The housing of our sliding 1U fibre enclosure needs a top that an installer can lift off while the unit stays bolted in the rack. Measure from the rack ears' front face (y = 0), mid-width (x = 0) and the underside (z = 0).

The base under it is 429.8 wide and 42.5 high and ends at y = 330, with M3 threads in both sides at y = 225 and 295, z = 21.8. Its top is open between two rims, which reach in from the sides to x = ±205.9. The rack ears lie against those sides from the front back to y = 90 and stay on. The drawer slides out underneath with its top at z = 39.1. Plugs stand in front of the bay face at y = 20, over x = ±200, and fingers must get at them from above. Cables pass out at the back. Nothing may stand higher than 44. It carries no load beyond handling. 4,000 a year.

Nothing rests on the cover, so it is 0.8 mm DC01, turret-punched, bent and powder coated. It is 432 mm wide and its top is at 43.6 mm, with 0.3 mm to the base at each side and above.

The skirts decide whether it lifts off. They begin at y = 91, a millimetre behind the ears. Ahead of that the sheet is flat and only 428 mm wide, so it passes between the ears' legs. Four M3 button screws hold the skirts; 0.8 mm is too thin for a countersink.

A notch 404 mm wide and 20 mm deep opens the front over the plugs. Its edge and the rear edge are folded into open hems with 8 mm legs. They stiffen a wide thin sheet and give hands and cables a round edge. Their undersides are at z = 41.2, which leaves the drawer 2.1 mm.

The part in CadQuery (millimetres):

```python
"""Cover."""

import cadquery as cq

COVER_T = 0.8
BEND_R = 1
RELIEF_W, RELIEF_L, CORNER_R = 2, 1.5, 4
CLEAR = {3: 3.4, 4: 4.5}                            # clearance holes
HEIGHT = 43.6
MID = HEIGHT / 2
WIDTH, DEPTH = 432, 330
COVER_X = WIDTH / 2
COVER_END = DEPTH - 1.5 * COVER_T
NOTCH_X, NOTCH_Y, HEM_L = 202, 20, 8
HEM_X, HEM_Y = NOTCH_X - RELIEF_W, NOTCH_Y + 1.5 * COVER_T
EAR_LEG = 90
WING_X, SKIRT_Y = 214, EAR_LEG + 1                  # the skirts begin behind the ears, so the cover comes off in the rack
COVER_SCREWS = (225, 295)                           # button heads, as the skirt is too thin to countersink
SIDES = (-1, 1)


def hem(y, z, t, leg, side):
    """An open hem across the cover: the fold round (y, z), and the leg below it, towards that side in y."""
    return (
        cq.Workplane("YZ", origin=(0, y, z))
        .moveTo(0, 1.5 * t)
        .threePointArc((-side * 1.5 * t, 0), (0, -1.5 * t))
        .lineTo(side * leg, -1.5 * t)
        .lineTo(side * leg, -0.5 * t)
        .lineTo(0, -0.5 * t)
        .threePointArc((-side * 0.5 * t, 0), (0, 0.5 * t))
        .close()
        .extrude(HEM_X, both=True)
    )


t = COVER_T
z = HEIGHT - t / 2

skirts = (
    cq.Workplane("XY", origin=(0, SKIRT_Y, 0))
    .box(WIDTH, COVER_END - SKIRT_Y, HEIGHT, centered=(True, False, False))
    .edges("|Y and >Z")
    .fillet(BEND_R + t)
    .faces("<Z or <Y or >Y")
    .shell(-t)
)

# flat between the ears, with a notch over the plugs
flat = (
    cq.Workplane("XY", origin=(0, 0, HEIGHT))
    .polyline([
        (NOTCH_X, HEM_Y), (NOTCH_X, 0), (WING_X, 0), (WING_X, SKIRT_Y),
        (-WING_X, SKIRT_Y), (-WING_X, 0), (-NOTCH_X, 0), (-NOTCH_X, HEM_Y),
    ])
    .close()
    .extrude(-t)
    .edges("|Z and <Y")
    .filter(lambda e: abs(e.Center().x) < (NOTCH_X + WING_X) / 2)
    .fillet(CORNER_R)
)
reliefs = (
    cq.Workplane("XY", origin=(0, 0, HEIGHT))
    .pushPoints([(s * (NOTCH_X - RELIEF_W / 2), HEM_Y) for s in SIDES])
    .slot2D(2 * RELIEF_L, RELIEF_W, 90)
    .extrude(-t)
)

# hems stiffen both edges and spare the cables
cover = (
    skirts
    .union(flat.cut(reliefs))
    .union(hem(HEM_Y, z - t, t, HEM_L, 1))
    .union(hem(COVER_END, z - t, t, HEM_L, -1))
)

screws = (
    cq.Workplane("YZ")
    .pushPoints([(y, MID) for y in COVER_SCREWS])
    .circle(CLEAR[3] / 2)
    .extrude(COVER_X + t, both=True)
)

result = cover.cut(screws)
```
